The fixed foot of a welding robot holds the first joint and lets the harness in. Heights are from its underside, positions from the vertical axis.

- Below: four M16 bolts on a 250 mm square.
- Above: a reducer carrier, 175.9 mm across, seats at 208 mm. It has nine M10 threads on a 125 mm circle, reached only from below, and one 10 mm dowel. The rotating part starts at 214 mm.
- In the centre: a cable tube of 50 mm with a 60 mm flange, 8 mm thick, under the carrier.
- Grease: the first joint's old grease leaves the carrier's underside 36 to 48 mm from the axis, inside an O-ring of 100 × 2 mm, and needs a way out to an M10×1 plug in the side.
- Rear: a connector panel, 140 × 146 mm, centred 103 mm up and 146 mm back, with four M5 screws. Its socket's four M4 screws end flush with its inner face and need room behind them. They stand 32 mm apart across and 130 mm apart in height, about a point 30 mm right of the panel's middle, seen from behind.
- Rear top: a stop block, 90 × 30 mm, on two M10 at 134 mm back.
- Inside: five leads lie in a loose loop about 200 mm wide.
- Loads: 2,230 N·m tilting, 1,225 N·m turning.
- 1,200 a year.

The base needs a stiff shell with a large empty room inside, open to a driver from below. It does not move, so weight does no harm, and cast iron gives stiffness and sound threads. Sand casting suits 1,200 a year. The piece is cast foot down, and one core forms the room and the rear window.

The drum leans in by 4.5° with 12 mm walls, from 280 mm at the foot to about 246 mm at the top. That leaves room for the loop of leads. The ceiling is 18 mm thick between the carrier seat and the spot faces of the nine screws. Tilting loads the worst screw with 4 × 2,230 / (9 × 0.125) = 7.9 kN.

The foot is 283 mm square and 16 mm thick at its bolts. Bosses carry the panel and the stop block, which sits in a milled pocket so that its ends, not its screws, take the blow. The carrier seat, tube seat and faces are milled.

The model, in CadQuery:

```python
"""Base."""

import math
import cadquery as cq

DRAFT = 1.5
STOCK = 3
BLEND = 5
LEAD = 0.5
MILLED_SLIP = 0.1
GROOVE_DEPTH = 1.6
GLAND_W = 3
PITCH = {5: 0.8, 10: 1.5}  # ISO 261
CLEAR = {10: 11, 16: 18}  # ISO 273 medium, except M16, where that is 17.5
PLUG_THREAD, PLUG_PITCH = 10, 1  # DIN 908
FOOT, FOOT_T, FOOT_BOLTS = 283, 16, 250
BASE_R, BASE_H, BASE_TAPER, BASE_WALL, BASE_CEILING = 140, 212, 4.5, 12, 190
PANEL_X, PANEL_Z, PANEL_W, PANEL_H = -146, 103, 140, 146
TUBE_D = 50
TUBE_FLANGE = 60
TUBE_FOOT = 200
BLOCK_X = -134
BLOCK_DEEP = 30
BLOCK_LENGTH = 90
BLOCK_Z = 204
J1_CARRIER = 176
J1_CARRIER_PCD = 125
J1_CARRIER_Z = 208


def oblong(u0, u1, v0, v1, r):
    return cq.Sketch().push([((u0 + u1) / 2, (v0 + v1) / 2)]).rect(u1 - u0, v1 - v0).reset().vertices().fillet(r)


def base_plan(inset=0):
    """The outline of the drum, moved inward."""
    side = 2 * (BASE_R - inset)
    return (
        cq.Sketch()
        .rect(side, side)
        .vertices("<X")
        .fillet(105 - inset)
        .reset()
        .vertices(">X")
        .fillet(BASE_R - 2 - inset)
        .reset()
    )


def slab(plan, start, end, edge, draft=DRAFT):
    """An outline drawn upward from start to end with draft, its far edge rounded."""
    return (
        cq.Workplane("XY", origin=(0, 0, start))
        .placeSketch(plan)
        .extrude(end - start, taper=draft)
        .faces(">Z")
        .edges()
        .fillet(edge)
    )


def blend(part, body):
    """Joins a body to the part and rounds the new edges where the two meet."""
    old = cq.Compound.makeCompound(part.edges().vals() + body.edges().vals())
    return (
        part.union(body)
        .edges()
        .filter(lambda e: cq.Vertex.makeVertex(*e.positionAt(0.5).toTuple()).distance(old) > 1e-3)
        .fillet(BLEND)
    )


def revolved(profile):
    """A profile of (radius, height) turned about the z axis."""
    return cq.Workplane("XZ").polyline(profile).close().revolve(360, (0, 0), (0, 1))


def fine_bore(d, top, bottom):
    """A fine-bored round seat with a lead-in."""
    r = d / 2
    return revolved([(0, bottom), (r, bottom), (r, top - LEAD), (r + LEAD, top), (0, top)])


def blind_holes(face, points, d, depth, drill=None, beyond=1.5):
    """Holes into a face, drilled on beyond their depth and ending in the drill's point."""
    r, core = d / 2, (drill or d) / 2
    bottom = -depth - beyond
    point = core / math.tan(math.radians(59))
    step = [(core, -depth), (r, -depth)] if core < r else []
    tool = revolved([(0, bottom - point), (core, bottom), *step, (r, 1), (0, 1)]).val()
    return face.pushPoints(points).eachpoint(lambda loc: tool.moved(loc), True)


def tapped_holes(face, points, d, depth, pitch):
    return blind_holes(face, points, d, depth, d - pitch, 3 * pitch)


FOOT_HOLES = [(x * FOOT_BOLTS / 2, y * FOOT_BOLTS / 2) for x in (-1, 1) for y in (-1, 1)]
PANEL_WINDOW = oblong(14 - PANEL_W / 2, PANEL_W / 2 - 14, PANEL_Z + 12 - PANEL_H / 2, PANEL_Z + PANEL_H / 2 - 12, 12)
PANEL_SCREWS = [(PANEL_Z + z * (PANEL_H / 2 - 7), y * (PANEL_W / 2 - 7)) for y in (-1, 1) for z in (-1, 1)]
LOCATING_HOLES = [(x * 132, y * 99) for x in (-1, 1) for y in (-1, 1)]
BLOCK_REAR = BLOCK_X - BLOCK_DEEP / 2
BLOCK_FRONT = BLOCK_X + BLOCK_DEEP / 2
BLOCK_POCKET = oblong(BLOCK_REAR - 14, BLOCK_FRONT + 7, -(BLOCK_LENGTH + MILLED_SLIP) / 2, (BLOCK_LENGTH + MILLED_SLIP) / 2, 6.2)
J1_CARRIER_RING = 100
J1_OUTLET_AT, J1_OUTLET_Y = (-10, 41, 198), 122
SOCKET_BOLTS = 130
SOCKET_Y = -30
SOCKET_SCREWS = [(PANEL_Z + z * SOCKET_BOLTS / 2, SOCKET_Y + y) for y in (-16, 16) for z in (-1, 1)]

# skin
drum = slab(base_plan(), 0, BASE_H, 8, BASE_TAPER)
panel_boss = slab(oblong(PANEL_X - 6, -60, -PANEL_W / 2 - 14, PANEL_W / 2 + 14, 12), -STOCK, PANEL_Z + PANEL_H / 2 + 8, 4, 1.2)
stop_boss = slab(oblong(PANEL_X + 0.5, -96, -60, 60, 10), BASE_CEILING - 16, BASE_H, 3)
part = slab(oblong(-FOOT / 2, FOOT / 2, -FOOT / 2, FOOT / 2 + 1, 12), -STOCK, FOOT_T + 2, 2)
for body in (drum, panel_boss, stop_boss):
    part = blend(part, body)

# room
window = cq.Workplane("YZ", origin=(PANEL_X - 8, 0, 0)).placeSketch(PANEL_WINDOW).extrude(-90 - (PANEL_X - 8))
room = slab(base_plan(BASE_WALL), -STOCK - 1, BASE_CEILING - 2, 14, BASE_TAPER).union(window)
part = part.cut(room)

# foot and datum edge
part = part.cut(cq.Workplane("XY", origin=(-160, -150, -8)).box(310, 300, 8, centered=False))
part = part.cut(cq.Workplane("XY", origin=(-145, FOOT / 2 - 1, -5)).box(290, 8, FOOT_T + 9, centered=False))

# J1 outlet plug, its seat and its grease way
outlet_face = cq.Workplane("ZX", origin=(J1_OUTLET_AT[0], J1_OUTLET_Y, J1_OUTLET_AT[2]))
part = (
    part.cut(outlet_face.circle(18 / 2).extrude(6))
    .cut(tapped_holes(outlet_face, [(0, 0)], PLUG_THREAD, 10, PLUG_PITCH))
    .cut(blind_holes(outlet_face, [(0, 0)], PLUG_THREAD - PLUG_PITCH, J1_OUTLET_Y - J1_OUTLET_AT[1]))
)

# foot bolts and locating holes
below_foot = cq.Workplane("XY", origin=(0, 0, -1))
part = (
    part.cut(cq.Workplane("XY", origin=(0, 0, FOOT_T)).pushPoints(FOOT_HOLES).circle(36 / 2).extrude(4))
    .cut(below_foot.pushPoints(FOOT_HOLES).circle(CLEAR[16] / 2).extrude(FOOT_T + 4))
    .cut(below_foot.pushPoints(LOCATING_HOLES).circle(8 / 2).extrude(FOOT_T + 4))
)

# carrier seat, tube seat and harness way
part = (
    part.cut(fine_bore(J1_CARRIER, BASE_H, J1_CARRIER_Z))
    .cut(fine_bore(TUBE_FLANGE, J1_CARRIER_Z, TUBE_FOOT))
    .cut(cq.Workplane("XY", origin=(0, 0, TUBE_FOOT)).circle(TUBE_D / 2).extrude(-14))
)

# carrier bolts and their seats
part = part.cut(
    cq.Workplane("XY", origin=(0, 0, BASE_CEILING - 3))
    .polarArray(J1_CARRIER_PCD / 2, 0, 360, 9)
    .circle(22 / 2)
    .extrude(3)
).cut(
    cq.Workplane("XY", origin=(0, 0, BASE_CEILING - 1))
    .polarArray(J1_CARRIER_PCD / 2, 0, 360, 9)
    .circle(CLEAR[10] / 2)
    .extrude(J1_CARRIER_Z - BASE_CEILING + 2)
)

# carrier O-ring, grease way and carrier pin
carrier_face = cq.Workplane("XY", origin=(0, 0, J1_CARRIER_Z))
part = (
    part.cut(carrier_face.circle(J1_CARRIER_RING / 2 + GLAND_W).circle(J1_CARRIER_RING / 2).extrude(-GROOVE_DEPTH))
    .cut(blind_holes(carrier_face, [J1_OUTLET_AT[:2]], 8, J1_CARRIER_Z - J1_OUTLET_AT[2] - 2))
    .cut(blind_holes(carrier_face, [(-J1_CARRIER_PCD / 2, 0)], 10, 12, 9.8))
)

# stop block pocket and bolts
block_face = cq.Workplane("XY", origin=(0, 0, BLOCK_Z))
part = part.cut(block_face.placeSketch(BLOCK_POCKET).extrude(BASE_H - BLOCK_Z + 1)).cut(
    tapped_holes(block_face, [(BLOCK_X, y) for y in (-30, 30)], 10, 22, PITCH[10])
)

# panel face, panel screws and room for the socket screws
panel_face = cq.Workplane("ZY", origin=(PANEL_X, 0, 0))
part = (
    part.cut(cq.Workplane("XY", origin=(PANEL_X - 8, -85, PANEL_Z - 110)).box(8, 170, 200, centered=False))
    .cut(tapped_holes(panel_face, PANEL_SCREWS, 5, 9, PITCH[5]))
    .cut(blind_holes(panel_face, SOCKET_SCREWS, 5, 2))
)

result = part
```
